The frame of a small moving-coil movement holds magnet, steel ring and bearings true to one axis. Datum: that axis, with z = 0 on the mounting face and z forward.

- Magnet 10 x 8 mm, z = -9 to -1, with a keyway 1.7 wide and 1 deep across its rear end, along x.
- Steel ring: bore 13, outside 15, z = -10 to 0, slid on from the rear.
- The coil is lowered in from the front round the magnet. Its two sides, centred on y, are 2.7 wide at 5.45 to 6 mm radius, and swing ±43 degrees.
- Rear hairspring and pivot need 3.7 mm radius back to z = -13.5, where a 2 mm bearing screw of 0.25 pitch starts.
- Front bridge: seat at z = 4.6, M1.6 screws at x = ±7.5.
- Mounting: 2.2 mm screws at x = ±12.
- The frame must not divert magnetic flux.
- 50,000 a year.

Zinc alloy is non-magnetic and die casts accurately, so one casting carries every seat. It is open toward the front, with draft on columns, ears and posts. The bridge's screw holes and the rear thread are drilled and tapped afterwards.

Two columns stand left and right of the magnet. Each coil side is 28 degrees wide and swings 86, so it needs 114 of every 180 degrees. The columns take 56 of the 66 left, as wide as they can be with a margin, and so centre magnet and ring both ways. Glue gaps are 0.03 mm at their narrowest.

The magnet rests on a 0.5 mm shoulder. Two keys, 1.6 wide and 0.8 high, fix the line of its poles. The magnet also seats turned half round, which does no harm, since it is magnetised only when the ring is on.

At the rear, a bar 3.5 mm wide and 2 thick joins the columns, with a 4.6 mm hub that gives the bearing screw eight threads. In front, ears 1.2 mm thick take the mounting screws, and 3.8 mm posts carry the bridge.

The model, in OpenSCAD:

```openscad
// Frame.

$fn = 96;

DRAFT = 1;
SEAT_DRAFT = 0.5;
LEAD_IN = 0.5;
MAGNET_D = 10;
MAGNET_L = 8;
MAGNET_Z = -5;
GLUE = 0.03;
KEY_W = 1.6;
KEY_H = 0.8;
YOKE_D = 15;
YOKE_WALL = 1;
COLUMN_ARC = 56;
SHOULDER = 0.5;
BAR_Z = -13.5;
BAR_W = 4;
BAR_T = 2;
HUB_D = 4.6;
EAR_X = 12;
EAR_W = 4.8;
EAR_T = 1.2;
EAR_HOLE = 2.4;
POST_X = 7.5;
POST_D = 3.8;
POST_THREAD = 1.6;
BRIDGE_Z = 4.6;
SCREW_D = 2;
eps = 0.01;

// A point at an angle clockwise from twelve o'clock.
function polar(radius, angle) = [radius * sin(angle), radius * cos(angle)];

function lean(depth, draft = DRAFT) = depth * tan(draft);

// The room between the frame's columns: the magnet's seat, its shoulder with two keys, and the rear spring's room.
module cradle() {
    seat = MAGNET_D / 2 + GLUE;
    low = MAGNET_Z - MAGNET_L / 2;
    top = EAR_T + eps;
    difference() {
        rotate_extrude()
            polygon([
                [0, BAR_Z],
                [seat - SHOULDER - lean(low - BAR_Z), BAR_Z],
                [seat - SHOULDER, low],
                [seat, low],
                [seat + lean(top - low, SEAT_DRAFT), top],
                [0, top]
            ]);
        // keys
        translate([0, 0, low - eps])
            linear_extrude(KEY_H + eps)
                difference() {
                    square([YOKE_D, KEY_W], center = true);
                    circle(seat - SHOULDER);
                }
    }
}

tapped = true;

// Two columns, as wide as the coil's swing allows so that they centre yoke and magnet both ways, and the rear bar
seat = YOKE_D / 2 - YOKE_WALL - GLUE;
depth = BAR_T - BAR_Z;
neck = BAR_W / 2 / tan(COLUMN_ARC / 2);

// The gap between the columns on one side of the bar, wider towards the rear
module gap() {
    h = depth + 2 * eps;
    hull()
        for (side = [-1, 1], p = [[neck, BAR_W / 2], polar(YOKE_D, 90 - COLUMN_ARC / 2)])
            translate([side * p[0], p[1], -depth - eps])
                cylinder(h = h, r1 = lean(h), r2 = 0);
}

module columns() {
    rear = seat - lean(depth, SEAT_DRAFT);
    difference() {
        rotate_extrude()
            polygon([
                [0, -depth],
                [rear - LEAD_IN, -depth],
                [rear + lean(LEAD_IN, SEAT_DRAFT), LEAD_IN - depth],
                [seat, 0],
                [0, 0]
            ]);
        gap();
        mirror([0, 1, 0]) gap();
    }
}

module hub() {
    translate([0, 0, BAR_Z - BAR_T])
        cylinder(h = BAR_T, r1 = HUB_D / 2 - lean(BAR_T, 2 * DRAFT), r2 = HUB_D / 2);
}

// Ears, and posts for the bridge
module ears() {
    hull()
        for (x = [-EAR_X, EAR_X])
            translate([x, 0, 0])
                cylinder(h = EAR_T, r1 = EAR_W / 2, r2 = EAR_W / 2 - lean(EAR_T, 2 * DRAFT));
}

module posts() {
    h = BRIDGE_Z - EAR_T;
    for (x = [-POST_X, POST_X])
        translate([x, 0, EAR_T])
            cylinder(h = h, r1 = POST_D / 2, r2 = POST_D / 2 - lean(h, 2 * DRAFT));
}

module hole(x, d) {
    translate([x, 0, -depth - eps])
        cylinder(h = depth + BRIDGE_Z + 2 * eps, d = d);
}

module frame() {
    difference() {
        union() {
            columns();
            hub();
            ears();
            posts();
        }
        cradle();
        for (x = [-EAR_X, EAR_X]) hole(x, EAR_HOLE);
        if (tapped) {
            hole(0, SCREW_D);
            for (x = [-POST_X, POST_X]) hole(x, POST_THREAD);
        }
    }
}

frame();
```
